This part closes the front of a 200 W servo motor, holds its front bearing and bolts it to the machine. From the mounting face and the axis, seen from the shaft end, the machine takes a 60 mm square face, a 50 h7 pilot 3 mm high and four M5 bolts on a 70 mm circle, tightened from behind; rearward, a 35 × 11 mm bearing lies from 0.2 to 11.2 mm on a 15 mm journal, with a wave washer 34.6 × 29 mm, 1.7 mm high, in front of it, and the stator body meets the part at 9 mm with a 53 js7 spigot 2.5 mm long, a 1 mm O-ring and four M3 screws, at (26.5, 16.2) mm and its quarter turns, that reach 4.8 mm past the joint. The bearing brings 417 N and the stator 1.9 N m, coolant splashes the outside, and 60,000 are needed a year. The 15 mm journal runs on through the part to 3.5 mm in front of the mounting face; the motor's IP65 leaves out this passage, which has no oil seal.

At 60,000 a year I die-cast it in A380 and turn what must run true: mounting face, pilot, joint face, spigot counterbore, bearing seat and shaft hole.

The seat is 35.01 mm, so the ring can slide under the washer. It holds about 8 mm of the ring, and 417 N / (35 × 8 mm) is 1.5 MPa. The hub round it is 2.7 mm thick at its open end. A cored pocket with eight low ribs separates it from the rim, which avoids one thick lump of metal; 6.5 mm of floor remains under the pilot.

The ears for the M5 bolts are 7 mm thick, and the corners behind them are cut back for the heads. The O-ring's groove is 0.8 mm deep, which squeezes the cord by a fifth. The M3 holes are tapped 6.7 mm deep, more than the screws need, and even the drill's point stays 0.7 mm short of the mounting face, so no coolant enters there. The shaft hole is 15.6 mm and leaves 0.3 mm open all round the journal, so the machine must keep coolant away from the shaft's passage.

CAD program (CadQuery, mm):

```python
"""Front bracket."""

import math
import cadquery as cq

FRAME = 60
FLANGE_T, FLANGE_R = 7, 4
BOLT_CIRCLE, BOLT_HOLE, BOLT_CHAMFER = 70, 5.8, 0.5  # 60 mm servo flange, for M5 bolts
PILOT_D, PILOT_H = 50, 3  # 50 h7 pilot of that flange
BODY_FRONT = -9
RECESS, RECESS_R = 10.6, 6.5  # corner recesses that clear the mounting bolts
EDGE_R = 0.6
BLEND = 0.45
FRONT_DRAFT = 2
CORE_DRAFT = 3
STOCK = 0.4  # on the faces of brackets and body that are machined
LEAD_IN = 0.3
TIE_AT = (26.5, 16.2)
TIE_TAP = (6.7, 7.5)
M3_CORE = 2.5
M3_MOUTH = 3.5
SPIGOT_D = 53
SPIGOT_PLAY = 0.04
COUNTERBORE = 2.7
ORING_GROOVE_D = 55.6
ORING_GROOVE = 0.8
POCKET_D, RIB_T = 51.4, 2.5
FRONT_HUB_D, FRONT_FLOOR, FRONT_RIBS, SHAFT_HOLE = 40.4, -3.5, 8, 15.6
FRONT_BEARING = (15, 35, 11, 21.4)  # 6202: bore, outside, width, inner ring
SEAT_PLAY = 0.01
WASHER_SEAT = 1.5


def slope(angle):
    return math.tan(math.radians(angle))


def pinwheel(x, y):
    return [(x, y), (-y, x), (-x, -y), (y, -x)]


def level(z, x=0, y=0):
    return cq.Workplane("XY", origin=(x, y, z))


def revolved(points):
    """A half section of (radius, z) points, revolved about z."""
    return cq.Workplane("XZ").polyline(points).close().revolve(360, (0, 0, 0), (0, 1, 0))


def rounded(size, radius):
    return cq.Sketch().rect(size, size).vertices().fillet(radius)


def notched(block, wall, top, end, root, angle, blend):
    """The block with a drafted notch in each corner from z = top to its rear end; wall: x and y of the notch's sides. Its floor and rim are blended."""
    middle = wall + FRAME / 4
    notch = (
        level(top, middle, middle)
        .placeSketch(rounded(FRAME / 2, root))
        .extrude(end - 1 - top, taper=-angle)
        .faces(">Z").edges().fillet(blend)
    )
    for k in range(4):
        block = block.cut(notch.rotate((0, 0, 0), (0, 0, 1), 90 * k))

    def on_rim(edge):
        c = edge.Center()
        return end + 0.01 < c.z < top + 0.01 and max(abs(c.x), abs(c.y)) > FRAME / 2 - 2

    return block.edges().filter(on_rim).fillet(blend)


def cored_pocket(mouth, floor, hub_d, ribs, rib_top):
    """The room that the die cores out between a bracket's hub and its rim, less ribs."""
    lean = (floor - mouth) * slope(CORE_DRAFT)
    room = revolved([(hub_d / 2, mouth), (POCKET_D / 2, mouth), (POCKET_D / 2 - lean, floor), (hub_d / 2 + lean, floor)])
    room = room.faces(">Z").edges().fillet(1.2)
    webs = (
        level(rib_top)
        .polarArray((hub_d + POCKET_D) / 4, 0, 360, ribs)
        .rect((POCKET_D - hub_d) / 2 + 2, RIB_T)
        .extrude(floor - rib_top + 1, taper=-CORE_DRAFT)
    )
    # the edges where the ribs meet the walls and the floor
    return (
        room.cut(webs)
        .edges()
        .filter(lambda e: e.Center().z > rib_top + 0.01 and e.geomType() != "CIRCLE")
        .fillet(EDGE_R)
    )


def spigot_seat(face, way):
    """Section of a bracket's counterbore and O-ring groove, from the joint face inward."""
    seat = SPIGOT_D / 2 + SPIGOT_PLAY / 2
    return [(ORING_GROOVE_D / 2, face), (ORING_GROOVE_D / 2, face + way * ORING_GROOVE), (seat + 0.2, face + way * ORING_GROOVE),
            (seat, face + way * (ORING_GROOVE + 0.2)), (seat, face + way * COUNTERBORE)]


def tapped(d, core, thread, depth, mouth, point=118):
    """A blind tapped hole up from z = 0, countersunk to the mouth, with the drill's point."""
    return revolved([(0, 0), (mouth / 2, 0), (d / 2, (mouth - d) / 2), (d / 2, thread), (core / 2, thread),
                     (core / 2, depth), (0, depth + core / 2 / slope(point / 2))])


FRONT_HUB_END = BODY_FRONT + 0.2
FRONT_SEAT_D = FRONT_BEARING[1] + SEAT_PLAY


def front_casting():
    back = BODY_FRONT - STOCK
    flange = level(STOCK).placeSketch(rounded(FRAME, FLANGE_R)).extrude(back - STOCK, taper=FRONT_DRAFT)
    at = FRAME / 2 - RECESS - (STOCK + FLANGE_T) * slope(FRONT_DRAFT)
    casting = notched(flange, at, -FLANGE_T, back, RECESS_R, FRONT_DRAFT, BLEND)
    casting = casting.union(level(0).circle(PILOT_D / 2 + STOCK).extrude(PILOT_H + STOCK))
    return casting.cut(cored_pocket(back, FRONT_FLOOR, FRONT_HUB_D, FRONT_RIBS, BODY_FRONT + COUNTERBORE + STOCK))


seat, hole, far = FRONT_SEAT_D / 2, SHAFT_HOLE / 2, FRAME
bracket = front_casting()

# mounting face and pilot
bracket = bracket.cut(revolved([(0, PILOT_H), (PILOT_D / 2 - LEAD_IN, PILOT_H), (PILOT_D / 2, PILOT_H - LEAD_IN),
                                (PILOT_D / 2, 0), (far, 0), (far, 5), (0, 5)]))

# joint face, counterbore, bearing seat and shaft hole
clear = FRONT_HUB_D / 2 + 2
bracket = bracket.cut(revolved([(far, BODY_FRONT - 2), (far, BODY_FRONT), *spigot_seat(BODY_FRONT, 1),
                                (clear, BODY_FRONT + COUNTERBORE), (clear, FRONT_HUB_END),
                                (seat + LEAD_IN, FRONT_HUB_END), (seat, FRONT_HUB_END + LEAD_IN), (seat, WASHER_SEAT),
                                (hole, WASHER_SEAT), (hole, 5), (0, 5), (0, BODY_FRONT - 2)]))

bracket = (
    bracket.copyWorkplane(cq.Workplane(cq.Plane((0, 0, -FLANGE_T), (1, 0, 0), (0, 0, -1))))
    .polarArray(BOLT_CIRCLE / 2, 45, 360, 4)
    .cskHole(BOLT_HOLE, BOLT_HOLE + 2 * BOLT_CHAMFER, 90, depth=FLANGE_T + 1)
)

# for the tie screws
tie_hole = tapped(3, M3_CORE, *TIE_TAP, M3_MOUTH)
for x, y in pinwheel(*TIE_AT):
    bracket = bracket.cut(tie_hole.translate((x, y, BODY_FRONT)))

result = bracket
```
